This part joins the base of a small industrial robot arm to its table. Datum: centre of the table face, x forward, y across, z up.

- Table: M8 threads at x ±50, y ±100 mm; 6 mm dowel holes at x 0, y ±100.
- Base housing above: a ring, 188 mm outside and 140 inside, open to the rear over 110 mm. It has five M6 threads on a 164 mm circle at 0°, 60°, 120°, 240° and 300° from forward, and 6 mm pins at 90° and 270° that stand out 8 mm.
- A cable bundle 12.6 mm thick crosses the middle, within 65 mm of the centre. A guard above it ends 6.7 mm over the housing's lower face.
- Loads: 300 Nm of tilt in motion; 455 Nm about the vertical when the arm runs into its end stop.
- At most 260 mm wide. Coolant mist. 300 a year.

The bundle decides the section. Only 6.7 mm is free above the housing's lower face, so I sink a 136 mm well 7.5 mm into a 10 mm plate. That gives 14.2 mm for 12.6 mm of cables and leaves a 2.5 mm floor.

The load runs outside the well. Tilt puts 300 / 0.1 / 2 = 1.5 kN on each of two table bolts. The outline is a 192 mm round that runs out to straight ends, 234 mm apart, so the bolts stand clear of the housing.

The M6 screws come from below, with heads sunk 6.2 mm to keep the table face flat. At 9 kN each, their friction holds 5 × 9 × 0.15 × 82 = 553 Nm, more than the stop's 455. The pins' reamed holes go right through, and the pins end 2 mm short of the table.

It is milled from 6061-T6 and powder coated. The table face, the ring under the housing, the seats of screws and bolts and the reamed holes are masked: a coat there would creep, cost the screws their 9 kN and keep the pins out.

CAD program (build123d, mm):

```python
"""Foot plate."""

import math
from typing import NamedTuple
from build123d import *

DRAFT = 1.1  # on castings and mouldings
LEAD_IN = 0.5
PITCH = {3: 0.5, 4: 0.7, 5: 0.8, 6: 1.0}
CLEARANCE = {3: 3.4, 4: 4.5, 5: 5.5, 6: 6.6}
COUNTERBORE = {3: 6.2, 4: 8, 5: 9.5, 6: 11}
Z = Vector(0, 0, 1)
FOOT_T, FOOT_R, FOOT_CORNER, FOOT_CORNER_R = 10, 96, (50, 107), 10
FOOT_HOLES, FOOT_HOLE_D = (100, 200), 9
FOOT_WELL_R, FOOT_WELL_DEPTH, FOOT_CIRCLE = 68, 7.5, 164


class Holes(NamedTuple):
    """A row of like holes. way points out of the metal; seat is a counterbore (d, depth), sink a countersink's diameter."""
    way: Vector
    points: list
    d: float
    depth: float
    kind: str = "drill"
    through: bool = False
    seat: tuple = (0, 0)
    sink: float = 0
    moulded: bool = False

    @property
    def drill_d(self):
        return round(self.d - {"tap": PITCH.get(self.d), "ream": 0.2, "drill": 0}[self.kind], 1)

    @property
    def drill_depth(self):
        return self.depth + (0 if self.through else {"tap": 3 * PITCH.get(self.d, 0), "ream": 1, "drill": 0}[self.kind])

    def places(self, below=None):
        """Where the screws bear, or a depth below the mouth."""
        drop = self.seat[1] if below is None else below
        return [Plane(Vector(p) - self.way * drop, z_dir=self.way).location for p in self.points]


class Bore(NamedTuple):
    """A stepped bore: (d, depth from the mouth, is it a fit) for each step. The mouth has a lead-in."""
    way: Vector
    at: Vector
    steps: list


def reamed(way, points, d, depth, through=False):
    return Holes(way, points, d, depth, "ream", through)


def cleared(way, points, d, depth, seat=0):
    return Holes(way, points, CLEARANCE[d], depth, through=True, seat=(COUNTERBORE[d], seat) if seat else (0, 0))


def polar(r, angle):
    return Vector(r, 0).rotate(Axis.Z, angle)


def bevelled(points):
    """A turned section (r, z); a third number chamfers that corner."""
    out = []
    for before, p, after in zip(points[-1:] + points[:-1], points, points[1:] + points[:1]):
        here = Vector(*p[:2])
        out += [here + (Vector(*q[:2]) - here).normalized() * p[2] for q in (before, after)] if len(p) > 2 else [here]
    return [(p.X, p.Y) for p in out]


def section(points, plane=Plane.XZ):
    with BuildSketch(plane) as sketch:
        with BuildLine():
            Polyline(*bevelled(list(points)), close=True)
        make_face()
    return sketch.sketch


def turned(points, place=Location()):
    with BuildPart() as part:
        revolve(section(points), Axis.Z)
    return part.part.moved(place)


def hole_shape(h):
    r, core, draft = h.d / 2, h.drill_d / 2, h.moulded * taper(h.seat[1] or h.depth / 2)
    if h.sink:
        mouth = [(h.sink / 2, 1), (h.sink / 2, 0), (r, r - h.sink / 2)]
    elif h.seat[0]:
        mouth = [(h.seat[0] / 2 + draft, 0), (h.seat[0] / 2, -h.seat[1]), (r, -h.seat[1])]
    else:
        mouth = [(r + draft, 0)]
    pilot = [(core, -h.depth), (core, -h.drill_depth)] if h.drill_depth > h.depth else []
    return turned([(0, mouth[0][1]), *mouth, (r, -h.depth), *pilot, (0, -h.drill_depth - (0 if h.through else 0.6 * core))])


def bore_shape(b):
    tops = [0] + [depth for _, depth, _ in b.steps]
    wall = [p for (d, depth, _), top in zip(b.steps, tops) for p in ((d / 2, -top), (d / 2, -depth))]
    return turned([(0, 0), (wall[0][0] + LEAD_IN, 0), (wall[0][0], -LEAD_IN), *wall[1:], (0, -tops[-1])])


def machine(features):
    """Cuts bores and rows of holes into the part that is being built."""
    for f in features.values():
        shape, points = (bore_shape(f), [f.at]) if isinstance(f, Bore) else (hole_shape(f), f.points)
        add([shape.moved(Plane(p, z_dir=f.way).location) for p in points], mode=Mode.SUBTRACT)


def taper(depth):
    return depth * math.tan(math.radians(DRAFT))


def tangent(point, centre, r, hand):
    """Where a line from the point touches the circle; hand 1 keeps the circle on its left."""
    reach = point - centre
    return centre + reach.normalized().rotate(Axis.Z, hand * math.degrees(math.acos(r / reach.length))) * r


FOOT_SCREWS = [polar(FOOT_CIRCLE / 2, angle) for angle in (0, 60, 120, 240, 300)]
FOOT_DOWELS = [polar(FOOT_CIRCLE / 2, angle) for angle in (90, 270)]
FOOT = {
    "floor bolts": Holes(Z, [Vector(x * FOOT_HOLES[0] / 2, y * FOOT_HOLES[1] / 2, FOOT_T) for x in (1, -1) for y in (1, -1)], FOOT_HOLE_D, FOOT_T, through=True),
    "floor dowels": reamed(Z, [Vector(0, y * FOOT_HOLES[1] / 2, FOOT_T) for y in (1, -1)], 6, FOOT_T, True),
    "dowels": reamed(Z, [p + Z * FOOT_T for p in FOOT_DOWELS], 6, FOOT_T, True),
    "screws": cleared(-Z, FOOT_SCREWS, 6, FOOT_T, 6.2),
    "cable well": Bore(Z, Z * FOOT_T, [(2 * FOOT_WELL_R, FOOT_WELL_DEPTH, False)]),
}


def foot_outline(grow=0):
    x, y = FOOT_CORNER[0] + FOOT_CORNER_R + grow, FOOT_CORNER[1] + FOOT_CORNER_R + grow
    corner = Vector(x - 2, y)
    touch = tangent(corner, Vector(), FOOT_R + grow, -1)
    with BuildSketch() as outline:
        with BuildLine():
            for hand in (1, -1):
                Polyline((hand * touch.X, hand * touch.Y), corner * hand, (-hand * corner.X, hand * y), (-hand * touch.X, hand * touch.Y))
                ThreePointArc((hand * touch.X, -touch.Y), (hand * (FOOT_R + grow), 0), (hand * touch.X, touch.Y))
        make_face()
        fillet([v for v in outline.vertices() if abs(v.Y) > y - 1], FOOT_CORNER_R + grow)
    return outline.sketch


with BuildPart() as foot:
    extrude(foot_outline(), FOOT_T, dir=Z)
    machine(FOOT)

result = foot.part
```
